Two of these and a like one with sockets close the three bays between the drives of a motion platform; they also tie the drives together. x runs along the bay from its middle, y outward from the platform's centre, z up from the floor.

A floor plate, top at z 16 and edge at y 229, is screwed up from below with M8 at y 214.5, x ±43 and ±128. A lid and the covers at its ends, underside z 206 and edge at y 193, are screwed down with M8 at y 180.5, x 0 and ±63. Past |x| 76 the covers climb to underside z 223, top z 226, at the drives, and their edge draws in; the panel's ends rise beside it.

At both ends the drives offer flanges with M8 nuts. The outer face of a 3 mm sheet lying on them is y = 310.6 − 0.577|x| − 0.35(z − 22). Screws: (|x|, z) 141.5, 197; 117, 148; 140, 80; 186, 45. A swinging crank grazes that face near |x| 168, z 95 to 125; keep 4 mm clear.

Motors inside need air. The room is dry. Quantity: 300 a year.

The floor edge stands 36 mm further out than the lid's, so the panel leans inward by 10.5° and covers both without a step.

It is one blank of 3 mm DC01, laser cut. Two wings fold back by about 30° onto the drives' flanges, with eight 9 mm holes. Then a flange folds in under the lid and another onto the floor plate. The wings go first. Folded flanges also stiffen the face, which has to hold three heavy drives in line.

Lid and floor screws come from outside a closed box, so seven clinch nuts are pressed into the flanges: three above, four below. Their threads are plugged for the powder coat.

Each wing has a deep notch in its outer edge where the crank passes. Between the upper and lower screws the sheet runs round behind it, so all four screws still hold.

Air passes through two rows of triangular vents with 34 mm sides, three above and four below, and one tapered opening in the lower row.

The model, in CadQuery:

```python
"""Side panel."""

import math
import cadquery as cq

SHAFT_Z = 151
SHEET, BEND_R = 3, 3
FOLD = SHEET + BEND_R  # from a square corner to the start of its bend
CLEAR = {3: 3.4, 4: 4.5, 5: 5.5, 6: 6.6, 8: 9, 10: 10.2}
CLINCH_HOLE = 10.5
BOX_HALF = 72
SIDE_T = 60
TOP_Z = SHAFT_Z + BOX_HALF + SHEET
FLOOR_Z = 13
PANEL_Z, PANEL_TOP, PANEL_R, PANEL_LEAN = FLOOR_Z + SHEET, 206, 233.5, math.radians(10.5)
LID_Z = PANEL_TOP + SHEET
WING_R, WING_Z, WING_LEAN, WING_SWEEP = 276, 22, 0.35, math.tan(math.radians(30))
WING_EDGE = 63.5
WING_NOTCH = [(WING_EDGE, 176), (98, 138, 6), (98, 96, 6), (WING_EDGE, 60)]  # the crank's heel passes here
WING_SCREWS = [(74.5, 197), (114, 148), (111, 80), (76, 45)]
VENT_SIDE, VENT_ROWS = 34, [(142, (-42, 0, 42)), (28, (-98, -61, None, 61, 98))]
PANEL_WINDOW = [(43, 28, 3), (26, 57, 3)]
LID_SCREW_R = 180.5
LID_SCREW_PITCH = 63
LID_FLANGE_R = 167
FLOOR_SCREW_R, FLOOR_SCREWS, FLOOR_FLANGE_R = 214.5, (-128, -43, 43, 128), 202


def both(half):
    """The corners of a symmetric outline from those of its right half."""
    return [*half, *[(-p[0], *p[1:]) for p in reversed(half)]]


def outline(corners):
    """A sketch through corners (x, y) or (x, y, radius)."""
    points = [tuple(p[:2]) for p in corners]
    sketch = cq.Sketch().polygon([*points, points[0]])
    for x, y, radius in (p for p in corners if len(p) > 2):
        sketch = sketch.reset().vertices(cq.selectors.NearestToPointSelector((x, y, 0))).fillet(radius)
    return sketch.reset()


def triangle(x, base, side, upright, radius):
    """An equilateral vent with round corners, in a row that stands on base."""
    high = side * math.sqrt(3) / 2
    foot, tip = (base, base + high) if upright else (base + high - radius, base - radius)
    return outline([(x - side / 2, foot, radius), (x + side / 2, foot, radius), (x, tip, radius)])


def setback(degrees, radius=FOLD):
    return radius * math.tan(math.radians(abs(degrees)) / 2)


def sheet(plane, sketch):
    """A flat piece of the sheet that lies under the plane."""
    return cq.Workplane(plane).placeSketch(sketch).extrude(-SHEET)


def bend(flat, start, end, degrees):
    """A bend along an edge of the sheet that lies under the plane flat, to the right of start-end, folded away from that
    face. Gives the bend and the next flat's plane: origin at the start, x along the bend, y away from it."""
    a, b, up = flat.toWorldCoords(start), flat.toWorldCoords(end), flat.zDir
    length, along = (b - a).Length, (b - a).normalized()
    body = (
        cq.Workplane(cq.Plane(a, along, along.cross(up)))
        .moveTo(length / 2, -SHEET / 2)
        .rect(length, SHEET)
        .revolve(degrees, (0, -FOLD), (-1, -FOLD))
    )
    angle = math.radians(degrees)
    normal = up * math.cos(angle) + up.cross(along) * math.sin(angle)
    return body, cq.Plane(a - up * FOLD + normal * FOLD, along, normal)


def wing_point(t, z):
    """The point at t and height z on a wing's outer face, in the frame of the drive beside the bay:
    t across that drive from its middle, y outward along it, z up from the floor."""
    return cq.Vector(t, WING_R - WING_LEAN * (z - WING_Z) - WING_SWEEP * (t - SIDE_T), z)


def into_panel(v):
    """From the frame of the drive beside it to that of the bay."""
    turn = math.radians(60)
    return cq.Plane((0, 0, 0), (math.cos(turn), math.sin(turn), 0), (0, 0, 1)).toWorldCoords(v)


def on(plane, points):
    """Wing points (t, z) (with a corner radius, if any) as corners of a sketch on that plane."""
    places = [plane.toLocalCoords(into_panel(wing_point(*p[:2]))) for p in points]
    return [(v.x, v.y, *p[2:]) for v, p in zip(places, points)]


WING_NORMAL = into_panel(cq.Vector(WING_SWEEP, 1, WING_LEAN).normalized())
PANEL_FACE = cq.Plane((0, PANEL_R, PANEL_Z), (-1, 0, 0), (0, math.cos(PANEL_LEAN), math.sin(PANEL_LEAN)))


def edge(v):
    """Where the wing's bend has its axis, at height v on the panel's face."""
    corner = into_panel(wing_point(SIDE_T, WING_Z)) - WING_NORMAL * FOLD
    middle = PANEL_FACE.toWorldCoords((0, v, -FOLD))
    return -(corner - middle).dot(WING_NORMAL) / WING_NORMAL.x, v


def make_side_panel():
    lean = math.degrees(PANEL_LEAN)
    wing_angle = math.degrees(WING_NORMAL.getAngle(PANEL_FACE.zDir))
    low, high = setback(90 + lean), (PANEL_TOP - PANEL_Z) / math.cos(PANEL_LEAN) - setback(90 - lean)
    foot, head = edge(low + SHEET), edge(high - SHEET)
    sill, brow = edge(low)[0] - 4, edge(high)[0] - 4
    panel = sheet(PANEL_FACE, outline([(0, low), (sill, low), foot, head, (brow, high), (0, high)]))

    wing_bend, wing = bend(PANEL_FACE, head, foot, wing_angle)
    corners = [(125, 19), (WING_EDGE, WING_Z), *WING_NOTCH[::-1], (WING_EDGE, TOP_Z - 1), (125, LID_Z - 1)]
    wing_sketch = (
        outline([(0, 0), (math.dist(head, foot), 0), *on(wing, corners)])
        .push(on(wing, WING_SCREWS))
        .circle(CLEAR[8] / 2, mode="s")
        .reset()
    )
    panel = panel.union(wing_bend).union(sheet(wing, wing_sketch))

    lid_bend, lid_flange = bend(PANEL_FACE, (0, high), (brow, high), 90 - lean)
    reach = lid_flange.origin.y - LID_FLANGE_R
    lid_sketch = outline([(0, 0), (brow, 0), (brow, reach, 4), (0, reach)])
    panel = panel.union(lid_bend).union(sheet(lid_flange, lid_sketch))

    floor_bend, floor_flange = bend(PANEL_FACE, (sill, low), (0, low), 90 + lean)
    reach, flare = floor_flange.origin.y - FLOOR_FLANGE_R, FLOOR_SCREWS[-1] + 11 - sill
    floor_sketch = outline([(0, 0), (sill, 0), (sill, reach), (-flare, reach, 4), (-flare, 6, 3)])
    panel = panel.union(floor_bend).union(sheet(floor_flange, floor_sketch))

    panel = panel.mirror("YZ", union=True)

    for base, row in VENT_ROWS:
        for k, x in enumerate(row):
            vent = outline(both(PANEL_WINDOW)) if x is None else triangle(x, base, VENT_SIDE, k % 2 == 0, 2)
            panel = panel.cut(sheet(PANEL_FACE, vent))

    lid_holes = (
        cq.Workplane("XY", origin=(0, 0, PANEL_TOP))
        .pushPoints([(e * LID_SCREW_PITCH, LID_SCREW_R) for e in (-1, 0, 1)])
        .circle(CLINCH_HOLE / 2)
        .extrude(-SHEET)
    )
    floor_holes = (
        cq.Workplane("XY", origin=(0, 0, PANEL_Z))
        .pushPoints([(x, FLOOR_SCREW_R) for x in FLOOR_SCREWS])
        .circle(CLINCH_HOLE / 2)
        .extrude(SHEET)
    )
    return panel.cut(lid_holes).cut(floor_holes)


result = make_side_panel()
```
